We need an insulating support for one row of contacts in a three-pole switch, 600 V and 600 A. A switch has three such rows, so 1,500 a year.

Take x across the row, y along it from the unit's centreline, and z up from the 1.5 mm fibre sheet it stands on. Under the sheet are earthed ledges 4 mm thick, from y = ±219 outward, slotted 9 x 12 mm, long in y, for M8 bolts and nuts at x = ±14, y = ±232.

Three copper feet, 6 mm thick, rest at z = 26, centred on y = -161, -21 and 119. Each has two 9 mm holes at x = ±14. Live copper reaches from 25 mm below to 39 mm above each centre in y. Barriers 3 mm thick stand on top at y = ±70 and ±210. Other parts begin at x = -35.5.

Surface distance: 50.8 mm between phases, 25.4 mm to earth. The switch spring loads the row with 18 Nm / 0.12 m = 150 N. The copper runs warm.

Warm copper bolted to plastic loosens if the plastic creeps, so this is a thermoset: glass-filled polyester (BMC), compression moulded. The mould gives pockets, ribs and holes in one shot, with 1° draft.

The deck under the copper is 10 mm thick. An M8 x 25 bolt through 6 mm of copper then stands out 9 mm, enough for its nut. The pockets below are 16 mm deep, so the live bolt end stays 7 mm above the sheet. Walls of about 7 mm run along their sides, and a web stands near each inner barrier.

The ends step down to 10 mm flanges. With sheet and ledge the grip is 15.5 mm, so the same bolt serves there.

Pairs of ribs, 10 mm high and 3.6 mm apart at the root, hold each barrier upright. Between phases the copper is 140 - 64 = 76 mm apart along the deck, before counting the ribs. The 70 mm width stays clear of the neighbours at x = -35.5.

CAD program (build123d, mm):

```python
"""Base. Carries one row of contacts; its nuts lie deep in pockets, and ribs hold the barriers."""

from math import radians, sin
from build123d import *

POLE_PITCH, COPPER, COPPER_R, BAR_W = 140, 6, 8, 50
POLES = [i * POLE_PITCH + 15 for i in (-1, 0, 1)]  # planes of jaws and terminals
BARRIER_YS, BARRIER_T = [i * POLE_PITCH for i in (-1.5, -0.5, 0.5, 1.5)], 3
FOOT = COPPER / 2 + COPPER_R + BAR_W / 2  # from a pole's plane to the middle of its feet
BASE_H = 26
BASE_W = 70
BASE_L = 494
BASE_DECK = 10
BASE_FLANGE = 10
LEDGE_Y = 232
BOLT_XS = (-14, 14)
DRAFT = 1
UP = (Align.CENTER, Align.CENTER, Align.MIN)
CUT = Mode.SUBTRACT


def core(d, points, bottom, depth):
    """Moulded holes, which widen upward."""
    with Locations(*[(x, y, bottom) for x, y in points]):
        Cone(d / 2, d / 2 + depth * sin(radians(DRAFT)), depth, align=UP, mode=CUT)


def ledge_holes():
    return [(x, k * LEDGE_Y) for x in BOLT_XS for k in (-1, 1)]


wall, body = 7, 2 * BARRIER_YS[-1] + 24
with BuildPart() as base:
    with BuildSketch():
        RectangleRounded(BASE_W, BASE_L, 5)
    extrude(amount=BASE_FLANGE, taper=DRAFT)
    with BuildSketch(Plane.XY.offset(BASE_FLANGE)):
        RectangleRounded(BASE_W - 1, body, 4)
    extrude(amount=BASE_H - BASE_FLANGE, taper=DRAFT)
    with BuildSketch():
        with GridLocations(0, POLE_PITCH + 2, 1, 3):
            RectangleRounded(BASE_W - 2 * wall, POLE_PITCH - wall, 4)
    extrude(amount=BASE_H - BASE_DECK, taper=DRAFT, mode=CUT)
    with BuildSketch(Plane.XY.offset(BASE_H)):
        with Locations(*[(0, y + k * (BARRIER_T / 2 + 2.8)) for y in BARRIER_YS for k in (-1, 1)]):
            RectangleRounded(BASE_W - 8, 5, 2)
    extrude(amount=10, taper=DRAFT)
    core(9, ledge_holes(), 0, BASE_FLANGE)
    core(9, [(x, y - FOOT) for x in BOLT_XS for y in POLES], BASE_H - BASE_DECK, BASE_DECK)

result = base.part
```
